Two identical stands carry the tilt axis of a scanner head, one with the drive outside, one with an encoder. We build 200 heads a year.

Datum: tilt axis and the stand's inner face; measure outward from that face, and sideways from the axis.

- Base plate 40 below the axis: M4 holes 21 to each side, 10 outward; 3 mm dowel holes 21 to each side, 3.5 outward.
- Bearing 20 × 37 × 9, flush with the inner face. It must slide against a wave washer 1.7 high, because the gearbox locates the shaft.
- Drive or encoder on the outer face: pilot 26 × 2, M3 threads on a 35.4 square, screwed from inside.
- The drive's cover is held by M3 rods at radius 30, on the diagonals.

The tilting unit sweeps past at radius 58. Drive torque peaks at 10 N m.

One plate has to line up bearing and drive, so I mill and bore it from its inner face in one setting; 6061, 14 mm thick, anodised.

The bearing's seat is 37.02, a sliding fit, and 10.7 deep for ring and washer. That leaves a 3.3 mm web with a 26.05 bore, which holds the washer and centres the pilot. The drive's screws pass through the corners, their heads sunk 3.5 mm. Threads 8 deep on the outer face take the rods; the encoder's stand has them too, so there is only one part to stock.

The stand is 52 wide with a crown of radius 33. Its lower corners are 48 from the axis, inside the sweep.

Below, a window 32 wide and 16 high leaves two 10 mm feet and saves 19 g. At peak torque they pull with 10 / 0.042 = 240 N, little for an M4 thread 10 deep. Dowels reamed in a jig set the position.

The model, in OpenSCAD:

```openscad
// Bearing stand.

$fn = 192;
eps = 0.01;

PITCH = [[3, 0.5], [4, 0.7]];
CLEAR_3 = 3.4;
LEAD_IN = 0.5;
SEAT_FIT = 0.02;
SLIP = 0.02;  // play of a located part that goes on by hand
DOWEL_D = 3;  // the dowels of the head
HEAD_BEARING = [20, 37, 9];
HOUSING_BASE = 8;
TILT_UP = 48;
STAND_T = 14;
STAND_HALF = 26;
STAND_CROWN_R = 33;
STAND_WINDOW = [16, -24];
DRIVE_HOLES = 35.4;
DRIVE_PILOT = 26;
STAND_SCREW_Y = 21;
STAND_SCREW_OUT = 10;
STAND_DOWEL_OUT = 3.5;
TILT_WAVE = [36.6, 30.5, 0.4, 1.7];
TIE_ROD_R = 30;
TIE_ROD_SUNK = 7;
CORNER_R = 3;
INSIDE_R = 4.5;

STAND_FOOT = HOUSING_BASE - TILT_UP;
STAND_DOWEL_SUNK = 5;
// the outer rings slide against wave washers; the gearbox's shaft locates the tilting unit
TILT_SEAT_D = HEAD_BEARING[1] + SLIP;
TILT_SEAT_DEPTH = HEAD_BEARING[2] + TILT_WAVE[3];

// Holes start at z = 0 and go down.
module drill(d, depth) {
    translate([0, 0, -depth]) cylinder(d = d, h = depth + eps);
}

// A blind thread, drilled three pitches deeper.
module tap(m, depth) {
    pitch = lookup(m, PITCH);
    drill(m, depth);
    drill(m - pitch, depth + 3 * pitch);
}

// A blind seat for a dowel, drilled a little deeper.
module ream(d, depth) {
    drill(d, depth);
    drill(round((d - 0.2) * 10) / 10, depth + 1);
}

module countersink(d, head, depth) {
    sunk = (head - d) / 2;
    drill(d, depth);
    translate([0, 0, -sunk])
        cylinder(r1 = d / 2, r2 = head / 2 + eps, h = sunk + eps);
}

// A bore with a lead-in.
module seat(d, depth) {
    countersink(d, d + 2 * LEAD_IN, depth);
}

// The sketch with its inside corners rounded, as an end mill leaves them.
module blended(radius) {
    offset(r = -radius) offset(delta = radius) children();
}

module side() {
    wide = STAND_WINDOW[0];
    top = STAND_WINDOW[1];

    intersection() {
        circle(r = STAND_CROWN_R);
        translate([-STAND_HALF + 2, 0])
            square([2 * STAND_HALF - 4, STAND_CROWN_R + 1]);
    }
    difference() {
        hull() {
            translate([-STAND_HALF, STAND_FOOT]) square([2 * STAND_HALF, 1]);
            for (i = [-1, 1])
                translate([i * (STAND_HALF - CORNER_R), STAND_HALF - CORNER_R])
                    circle(r = CORNER_R);
        }
        translate([-wide, STAND_FOOT - 1])
            square([2 * wide, top - STAND_FOOT + 1]);
    }
}

// y up from the tilt axis; z outward from its inner face.
module bearing_stand() {
    difference() {
        linear_extrude(height = STAND_T) blended(INSIDE_R) side();

        // from the inner face
        mirror([0, 0, 1]) {
            seat(TILT_SEAT_D, TILT_SEAT_DEPTH);
            drill(DRIVE_PILOT + 0.05, STAND_T + eps);
            for (i = [-1, 1], j = [-1, 1])
                translate([i * DRIVE_HOLES / 2, j * DRIVE_HOLES / 2, 0]) {
                    drill(CLEAR_3, STAND_T + eps);
                    drill(6, 3.5);
                }
        }

        // tie rods, from the outer face
        for (k = [0 : 3])
            rotate([0, 0, 45 + 90 * k])
                translate([TIE_ROD_R, 0, STAND_T])
                    tap(3, TIE_ROD_SUNK + 1);

        // screws and dowels, from the foot
        for (i = [-1, 1]) {
            translate([i * STAND_SCREW_Y, STAND_FOOT, STAND_SCREW_OUT])
                rotate([90, 0, 0]) tap(4, 10);
            translate([i * STAND_SCREW_Y, STAND_FOOT, STAND_DOWEL_OUT])
                rotate([90, 0, 0]) ream(DOWEL_D - SEAT_FIT, STAND_DOWEL_SUNK);
        }
    }
}

bearing_stand();
```
